- A side door over the battery bay of a site robot. It hides and shields the bay, and opens 90° by hand.
- Datum: the middle of the opening, floor level, on the robot's outer skin.
- The opening runs from -508 to 508 mm, and from 154 to 610 mm above the floor.
- Hinge axis: upright at 490 mm, 9 mm behind the skin. Its two 12 mm thick lugs start 185 and 555 mm above the floor and reach inward from the axis.
- Two 6 mm steel ribs with the hinge eyes join the door's inner face, just above the lugs, from -360 to 502 mm.
- A snap-in latch needs a 22 x 76 mm cut-out at -478, 415 mm.
- An M6 earth stud goes in the lower edge at 450 mm.
- Frame parts begin 60 mm behind the skin. 40 a year.

The ribs carry the hinge load, so the door itself is a skin that must stay flat and survive knocks. I cut it from 1.5 mm DC01 and bend it on the brake, which needs no tooling, then powder coat it after the ribs are welded on. The inside of the lower lip is masked round the earth stud, so that the lead's terminal sits on bare steel.

It measures 1,008 x 451 mm, leaving 4 mm at the sides, 3 below and 2 above. Lips 18 mm deep along top, bottom and latch side stiffen the edges between and beyond the ribs. The hinge side has no lip: its edge lies 14 mm beyond the axis, and a lip there would swing into the lugs. The top and bottom lips end 10 mm before the axis.

The latch cut-out and a 6 mm hole in the lower lip for the earth stud are lasered in the flat. The hole sits close to the hinge, where the lead moves least.

CAD program (CadQuery, mm):

```python
"""Door. x and z run from the brief's datum, x to the right seen from outside; y = 0 is the robot's middle, so the outer skin lies at y = -600 and +y points inward."""

import math
import cadquery as cq

SHEET = 1.5
SIDE_Y = 600
FOLD = 2 * SHEET  # outer radius of a bend
DOOR_X = 504
DOOR_Z = (157, 608)
DOOR_LIP = 18
HINGE = (490, 591)
LATCH = (-478, 415)
LATCH_CUT = (22, 76)
DOOR_EARTH = (450, -589)


def sin(degrees):
    return math.sin(math.radians(degrees))


def cos(degrees):
    return math.cos(math.radians(degrees))


def flange(a, b, out, leg, t=SHEET):
    """Bends a flange on the edge from a to b of a sheet's outer face; leg is measured from that face."""
    a, b = cq.Vector(*a), cq.Vector(*b)
    return (
        cq.Workplane(cq.Plane(origin=a, xDir=out, normal=b - a))
        .moveTo(0, 0)
        .threePointArc((2 * t * sin(45), 2 * t - 2 * t * cos(45)), (2 * t, 2 * t))
        .lineTo(2 * t, leg)
        .lineTo(t, leg)
        .lineTo(t, 2 * t)
        .threePointArc((t * sin(45), 2 * t - t * cos(45)), (0, t))
        .close()
        .extrude((b - a).Length)
    )


y, low, top, edge = -SIDE_Y, DOOR_Z[0] + FOLD, DOOR_Z[1] - FOLD, FOLD - DOOR_X

latch_window = (
    cq.Workplane("XZ", origin=(LATCH[0], y, LATCH[1]))
    .rect(*LATCH_CUT)
    .extrude(-2 * SHEET)
    .edges("|Y")
    .fillet(2)
)
earth_hole = cq.Workplane("XY", origin=(*DOOR_EARTH, DOOR_Z[0])).circle(6 / 2).extrude(SHEET)

result = (
    cq.Workplane("XY", origin=(edge, y, low))
    .box(DOOR_X - edge, SHEET, top - low, centered=False)
    .union(flange((edge + 2, y, low), (HINGE[0] - 10, y, low), (0, 0, -1), DOOR_LIP))
    .union(flange((HINGE[0] - 10, y, top), (edge + 2, y, top), (0, 0, 1), DOOR_LIP))
    .union(flange((edge, y, top - 2), (edge, y, low + 2), (-1, 0, 0), DOOR_LIP))
    .cut(latch_window)
    .cut(earth_hole)
)
```
